A strain wave reducer turns a robot's tool through a spur pair and a bevel pair. Wanted is the large spur wheel on the reducer's output, 400 a year.

Distances are from the output's face, into the gearbox.

1. Output: centring bore 16 mm, 3 mm deep; six M4 threads, 8 mm deep, on a 28 mm circle.
2. Mating pinion: module 1, 25 teeth, 20° pressure angle, axis 37.5 mm away, teeth from 3 to 11 mm. The wheel turns at half the pinion's speed.
3. A bevel pinion's back passes in front of the wheel at 11 mm. Nothing may touch it.
4. The gearbox bore round the wheel is 56 mm.
5. Torque: 15 N m rated, 37 N m peak, reversing, at up to 90 rpm. The mesh is set to 0.02 mm of play.
6. It runs in grease.

Half speed against 25 teeth gives 50 teeth of module 1, and with the pinion that makes the 37.5 mm centre distance. The tips reach 52 mm and leave 2 mm to the bore all round.

At 15 N m the teeth carry 600 N on about 7 mm of shared width. That is a contact stress near 1,060 MPa, too much for tempered steel, so the wheel is 16MnCr5, hobbed, case-hardened and sent out for flank grinding.

The teeth are 7.4 mm wide, on a body 10.2 mm thick. That leaves 0.8 mm to the bevel pinion's back. The six M4 heads would hit it, so they are sunk 4.5 mm into the face.

Behind the teeth a 40 mm hub bears on the output. A ground 16 mm pilot, 2.5 mm long, centres the wheel there, because any runout would use up the 0.02 mm of play. The pilot is drawn at 15.97 mm, so the wheel can still sit 0.015 mm off centre, and the play then swings by 0.022 mm in a turn. Turn the wheel right round and set the 0.02 mm at the tightest place, or the mesh can bind; at the loosest there is then about 0.04 mm.

The part in FreeCAD (millimetres):

```python
"""Spur wheel that drives J6, the robot's last axis.

z = 0 is the face toward the bevel pinion, and z runs toward the reducer: the output's face, from which the brief measures, is at z = 10.2.
"""

import math
import FreeCAD as App
import Part
from FreeCAD import Vector


def polar(circle, count, start=0):
    return [toward(circle / 2, start + k * 360 / count) for k in range(count)]


def toward(length, angle):
    return length * math.cos(math.radians(angle)), length * math.sin(math.radians(angle))


LEAD = 0.5  # lead-in chamfer
FIT = 0.03
CLEAR_M4 = 4.5
OUTPUT_H = 4  # the reducer's output
OUTPUT_HOLES = polar(28, 6)
MODULE, TEETH, WIDTH, BACKLASH = 1, 50, 7.4, 0.01
TIP_RADIUS = MODULE * (TEETH / 2 + 1)
SPUR_Y = 43.8
GEARBOX_FACE = 52
GEAR_COVER_T = 6
J6_SEAT = GEARBOX_FACE + GEAR_COVER_T
J6_GEAR_L = J6_SEAT - OUTPUT_H - SPUR_Y
J6_GEAR_PILOT = 16
J6_GEAR_BLANK = [(5, 0), (TIP_RADIUS, 0, 0.3), (TIP_RADIUS, WIDTH, 0.3), (20, WIDTH), (20, J6_GEAR_L, 0.3), ((J6_GEAR_PILOT - FIT) / 2, J6_GEAR_L),
                 ((J6_GEAR_PILOT - FIT) / 2, J6_GEAR_L + 2.5, LEAD), (5, J6_GEAR_L + 2.5)]
SCREW_SEAT_D = 8
SCREW_SEAT_DEPTH = 4.5


def chamfered(profile):
    points = []
    for a, b, c in zip(profile[-1:] + profile, profile, profile[1:] + profile[:1]):
        points += [tuple(b[k] + (p[k] - b[k]) * b[2] / math.dist(p[:2], b[:2]) for k in (0, 1)) for p in (a, c)] if len(b) > 2 else [b]
    return points


def turned(profile):
    """A profile revolved about z; the corners' figures are chamfers."""
    points = [Vector(r, 0, z) for r, z in chamfered(profile)]
    face = Part.Face(Part.makePolygon(points + points[:1]))
    return face.revolve(Vector(0, 0, 0), Vector(0, 0, 1), 360)


def flank(steps=5):
    """Radius and half angle along an involute flank of 20 degrees, from root to tip."""
    pitch_r, pressure = MODULE * TEETH / 2, math.radians(20)
    base, root, tip = pitch_r * math.cos(pressure), pitch_r - 1.25 * MODULE, pitch_r + MODULE
    half = (math.pi * MODULE / 2 - BACKLASH) / (2 * pitch_r) + math.tan(pressure) - pressure
    points = []
    for k in range(steps + 1):
        r = root + (tip - root) * k / steps
        a = math.acos(min(base / r, 1))
        points.append((r, half - math.tan(a) + a))
    return points


def spline(points):
    curve = Part.BSplineCurve()
    curve.interpolate(points)
    return curve.toShape()


def tooth_gaps():
    """What the hob takes out of a spur gear's blank; a tooth lies on +x."""
    over = 1  # past both faces of the teeth
    side = [Vector(*toward(r, 180 / TEETH - math.degrees(half)), -over) for r, half in flank()]
    other = [Vector(p.x, -p.y, p.z) for p in side]
    outside = Part.makePolygon([side[-1], side[-1] + Vector(1, 0, 0), other[-1] + Vector(1, 0, 0), other[-1]])
    root = Part.LineSegment(other[0], side[0]).toShape()
    wire = Part.Wire([spline(side)] + outside.Edges + [spline(other), root])
    gap = Part.Face(wire).extrude(Vector(0, 0, WIDTH + 2 * over))
    return [gap.rotated(Vector(0, 0, 0), Vector(0, 0, 1), (k + 0.5) * 360 / TEETH) for k in range(TEETH)]


# the blank's seam is turned into a tooth gap, so that it splits no tooth
wheel = turned(J6_GEAR_BLANK).rotated(Vector(0, 0, 0), Vector(0, 0, 1), 180 / TEETH)

# screw seats
wheel = wheel.cut([Part.makeCylinder(SCREW_SEAT_D / 2, SCREW_SEAT_DEPTH + 1, Vector(x, y, -1)) for x, y in OUTPUT_HOLES])

# screws
low = SCREW_SEAT_DEPTH - LEAD
wheel = wheel.cut([Part.makeCylinder(CLEAR_M4 / 2, J6_GEAR_L + 1 - low, Vector(x, y, low)) for x, y in OUTPUT_HOLES])

wheel = wheel.cut(tooth_gaps())

result = wheel
Part.show(result)
```
